We need the large gear that turns a stacker's lifting screw. The screw runs at 600 rpm and the pinion at 1,500. Their axes are 168 apart, and the pinion will be cut to suit your teeth.

The gear fits a 30 mm shaft with one key, 8 x 7 x 22. From the face of the spacer that it stands on, fixed screw heads lie 2 below and the case's lid is 44 above. A 12 mm locknut and 3 of thread must fit on top. The case is 252 across inside. The spacer is 39 in diameter and the nut 45.

Lifting takes 20 Nm, with peaks of 53 Nm. The brake is on the motor's side, so these teeth also hold the load at rest. The screw's pull, 11 kN, passes through the gear's middle from nut to spacer. It runs in semi-fluid grease. Forty a year.

The centre distance sets the size. A ratio of 2.5 on 168 asks for a pitch diameter of 240, and 80 teeth of module 3 give it, with 32 on the pinion. The outside diameter of 246 leaves 3 all round in the case.

If a tooth strips, the load comes down, so I want strength well beyond what the torque asks. The peak puts only 53 / 0.12 = 442 N on a tooth 25 wide.

That width also covers the 22 mm key. At the peak the key passes 3.5 kN over about 42 mm², or 84 MPa. With nut and thread on top, 4 remains under the lid.

Both faces are flat, with no hub, because nut and spacer clamp the gear directly and keep it square. It is turned from 16MnCr5, broached, hobbed and case-hardened, and its bore and the faces under nut and spacer are ground last, square to each other, to remove the distortion.

CAD program (CadQuery, mm):

```python
"""Lift gear."""

import math
import cadquery as cq

LEAD_IN = 0.5
JOURNAL_D = 30
LIFT_M = 3
LIFT_GEAR_TEETH = 80
LIFT_GEAR_W = 25
KEYS = {12: (4, 2.5, 1.8), 20: (6, 3.5, 2.8), 25: (8, 4, 3.3), 30: (8, 4, 3.3), 35: (10, 5, 3.3), 38: (10, 5, 3.3)}  # DIN 6885: width, depth in the shaft, in the hub


def keyed_bore(body, d, length):
    """A bore with its keyway toward +x."""
    body = body.faces(">Z").workplane(origin=(0, 0, length)).hole(d)
    body = body.edges("%CIRCLE").edges(cq.selectors.RadiusNthSelector(0)).chamfer(LEAD_IN)
    reach = d / 2 + KEYS[d][2]
    return body.cut(cq.Workplane("XY").box(reach, KEYS[d][0], length, centered=(False, True, False)))


def backlash(module):
    return 0.06 * module


def teeth(module, count):
    """A spur gear's outline, 20 degree involute, with a tooth on +x."""
    pitch = module * count / 2
    base, tip, root = pitch * math.cos(math.radians(20)), pitch + module, pitch - 1.25 * module

    def involute(r):
        a = math.acos(min(base / r, 1))
        return math.tan(a) - a

    def half(r):
        return (math.pi * module - 2 * backlash(module)) / (4 * pitch) + involute(pitch) - involute(r)

    def point(p, side, k):
        a = 2 * math.pi * k / count + side * p[1]
        return p[0] * math.cos(a), p[0] * math.sin(a)

    foot = max(base, root + 0.4 * module)
    flank = [(r, half(r)) for r in (foot, (foot + tip) / 2, tip)]
    toe = (root, min(half(foot) + 0.2 * module / root, 0.95 * math.pi / count))
    outline = cq.Workplane("XY").moveTo(*point(toe, -1, 0))
    for k in range(count):
        if k:
            outline = outline.lineTo(*point(toe, -1, k))
        outline = (
            outline.lineTo(*point(flank[0], -1, k))
            .threePointArc(point(flank[1], -1, k), point(flank[2], -1, k))
            .threePointArc(point(flank[2], 0, k), point(flank[2], 1, k))
            .threePointArc(point(flank[1], 1, k), point(flank[0], 1, k))
            .lineTo(*point(toe, 1, k))
        )
    return outline.close()


module = LIFT_M
count = LIFT_GEAR_TEETH
width = LIFT_GEAR_W
shaft = JOURNAL_D

gear = teeth(module, count).extrude(width)
gear = keyed_bore(gear, shaft, width)

result = gear
```
